We need the part that seals the winding of a 24 V valve solenoid in its steel can and carries the cable plug's connections.

Measure z along the coil's axis from the yoke washer's outer face, and y from the axis towards the plug.

- **Can:** 45 mm outside, 42 mm bore, closed at z = 50. The washer fills its open end up to z = 4. Two slots, 5 mm wide and ending at z = 20, lie 9 mm either side of centre and pass the leads.
- **Winding and bobbin:** 39.4 mm across.
- **Plug face:** at y = 29, centred on z = 15.5, for a 27.5 mm square gasket.
- **Blades:** three, 6.3 × 0.8 mm, flats facing that centre from 9 mm: two over the slots, one towards z = 0. They run from y = 22.5 to 40, with a 2 mm hole at y = 25.7.
- **Plug screw:** M3 at 0.25 N m, in a 4 × 5 mm insert flush with the face.

The valve body's end face is at z = 0. The coil runs continuously in 50 °C air and gives off up to 27 W. IP65; 4,000 a year.

The winding needs a seal and a path for its heat, and the blades and insert need a firm hold. One moulding injected round all of them does this without a joint between jacket and terminal block.

The material is BMC, a thermoset. It flows into narrow gaps before it cures, and the coil's heat can't melt it again. It fills the 1.3 mm between winding and can, where air would hold the heat in. It gets there through the can's two slots, which also tie the block to the jacket inside.

The block is 29.5 mm square at the plug face. Its 0.8 mm edge rounding leaves about 27.9 mm flat, so the whole gasket is supported. The sides have 1° of draft.

Each blade is buried 6.5 mm deep, and the moulding fills the hole in its root, so it can't pull out. The screw pulls with about 0.25 / (0.2 × 0.003) = 417 N. Over the insert's side that is 417 / (π × 4 × 5) = 6.6 MPa in shear.

The part in build123d (millimetres):

```python
"""Coil moulding. The terminal block, and the jacket that fills the can round the winding."""

from math import radians, tan
from build123d import *

UP = (0, 0, 1)
BACK = (0, 1, 0)
ON_END = (Align.CENTER, Align.CENTER, Align.MIN)
CUT = Mode.SUBTRACT
MOULD_DRAFT = 0.6
CAN_D, CAN_L, CAN_T, CAN_R, CAN_GAP, COIL_BORE = 45, 50, 1.5, 3, 0.4, 23.2
BLOCK_W, BLOCK_TOP, BLOCK_R, PLUG_Z = 30, 29, 2.5, 15.5
YOKE_T, BOBBIN_D, FLANGE_T, GATE_W, WINDING_D, LEAD, SLOT = 4, 25.4, 1.2, 1.4, 39.4, 0.8, (5, 20)
COIL_SEAT = dict(d=28.5, depth=1.5)
YOKE_LEAD = 0.5
BOBBIN_L = CAN_L - CAN_T - YOKE_T
BLADE_W, BLADE_T, BLADE_R, BLADE_OUT, POLES = 6.3, 0.8, 9, 11, (90, 270, 180)  # EN 175301-803 form A: 1, 2, earth
POLE_PLACES = [Rot(0, 0, angle) * Pos(BLADE_R, 0) for angle in POLES]
BLADE_L, BLADE_LEAD, BLADE_KEY, INSERT = BLOCK_TOP + BLADE_OUT - CAN_D / 2, 1, (2, 3.2), (4, 5)


def rod(d, start, end, mode=Mode.ADD):
    """A cylinder along z."""
    with Locations((0, 0, start)):
        Cylinder(d / 2, end - start, align=ON_END, mode=mode)


def taper(d, start, end, mode=Mode.ADD):
    """A moulded round along z, d across at start and narrowing by the draft."""
    with Locations(Plane((0, 0, start), z_dir=(0, 0, end - start))):
        Cone(d / 2, d / 2 - abs(end - start) * tan(radians(MOULD_DRAFT)), abs(end - start), align=ON_END, mode=mode)


def lead_in(place, way, d, mouth, angle):
    """A cone that steers a seal into a bore of d."""
    with Locations(Plane(place, z_dir=way)):
        Cone(mouth / 2, d / 2, (mouth - d) / 2 / tan(radians(angle)), align=ON_END, mode=CUT)


def sleeve(outer, inner, length):
    with BuildPart() as part:
        rod(outer, 0, length)
        rod(inner, 0, length, CUT)
    return part.part


def make_coil_can():
    with BuildPart() as part:
        rod(CAN_D, CAN_GAP, CAN_L)
        fillet(part.edges().group_by(Axis.Z)[-1], CAN_R)
        offset(amount=-CAN_T, openings=part.faces().sort_by(Axis.Z)[0])
        rod(COIL_BORE, 0, CAN_L, CUT)
        with Locations((-BLADE_R, 0, 0), (BLADE_R, 0, 0)):  # the winding's leads come up here
            Box(SLOT[0], CAN_D, SLOT[1], align=(Align.CENTER, Align.MIN, Align.MIN), mode=CUT)
    return part.part


def make_yoke_washer():
    with BuildPart() as part:
        add(sleeve(CAN_D - 2 * CAN_T, COIL_BORE, YOKE_T))
        rod(COIL_SEAT["d"], 0, COIL_SEAT["depth"], CUT)
        lead_in((0, 0, COIL_SEAT["depth"]), UP, COIL_BORE, COIL_BORE + 2 * YOKE_LEAD, 45)
    return part.part


def make_bobbin():
    with BuildPart() as part:
        rod(BOBBIN_D, 0, BOBBIN_L)
        rod(WINDING_D, 0, FLANGE_T)
        rod(WINDING_D, BOBBIN_L - FLANGE_T, BOBBIN_L)
        chamfer(part.edges().group_by(Axis.Z)[-1], 0.5)  # clears the can's corner
        for end in (0, BOBBIN_L):
            taper(COIL_BORE + BOBBIN_L * tan(radians(MOULD_DRAFT)), end, BOBBIN_L / 2, CUT)
    return part.part


def make_winding():
    """The room that the wire fills, and its two sleeved ends, which rise to blades 1 and 2."""
    x = BLADE_R - BLADE_T / 2 - LEAD / 2
    with BuildPart() as part:
        add(sleeve(WINDING_D, BOBBIN_D, BOBBIN_L - 2 * FLANGE_T))
        with Locations(*[(s * x, BOBBIN_D / 2, PLUG_Z - YOKE_T - FLANGE_T) for s in (1, -1)]):
            Box(LEAD, (CAN_D - BOBBIN_D) / 2 + 2, LEAD, align=(Align.CENTER, Align.MIN, Align.CENTER))
    return part.part


def make_blade():
    with BuildPart() as part:
        with BuildSketch() as outline:
            Rectangle(BLADE_W, BLADE_L, align=(Align.CENTER, Align.MIN))
            chamfer(outline.vertices().group_by(Axis.Y)[-1], BLADE_LEAD)
            with Locations((0, BLADE_KEY[1])):
                Circle(BLADE_KEY[0] / 2, mode=CUT)
        extrude(amount=BLADE_T)
    return part.part


SOCKET = Plane((0, BLOCK_TOP, PLUG_Z), x_dir=UP, z_dir=BACK).location  # the plug's seat in the coil's frame
BLADES = [SOCKET * place * Pos(-BLADE_T / 2, 0, BLADE_OUT - BLADE_L) * Plane.YZ.location for place in POLE_PLACES]


def coil_inserts():
    """All that stands in the mould when the coil is encapsulated; the bobbin has the stub of its gate."""
    stub = Pos(-GATE_W / 2, WINDING_D / 2 - 0.1, 0) * Solid.make_box(GATE_W, 0.2, FLANGE_T)
    return [make_coil_can(), make_yoke_washer(), Pos(0, 0, YOKE_T) * (make_bobbin() + stub), Pos(0, 0, YOKE_T + FLANGE_T) * make_winding(),
            *[place * make_blade() for place in BLADES], SOCKET * Pos(0, 0, -INSERT[1]) * Solid.make_cylinder(INSERT[0] / 2, INSERT[1])]


with BuildPart() as part:
    with BuildSketch(Plane(SOCKET)):
        RectangleRounded(BLOCK_W - 0.5, BLOCK_W - 0.5, BLOCK_R)
    extrude(amount=-BLOCK_TOP / 2, taper=-1)
    fillet(part.edges().group_by(Axis.Y)[-1], 0.8)
    rod(CAN_D - CAN_T, YOKE_T, CAN_L - CAN_T)
    rod(BOBBIN_D - 0.5, 0, CAN_L, CUT)
    add(coil_inserts(), mode=CUT)

result = part.part
```
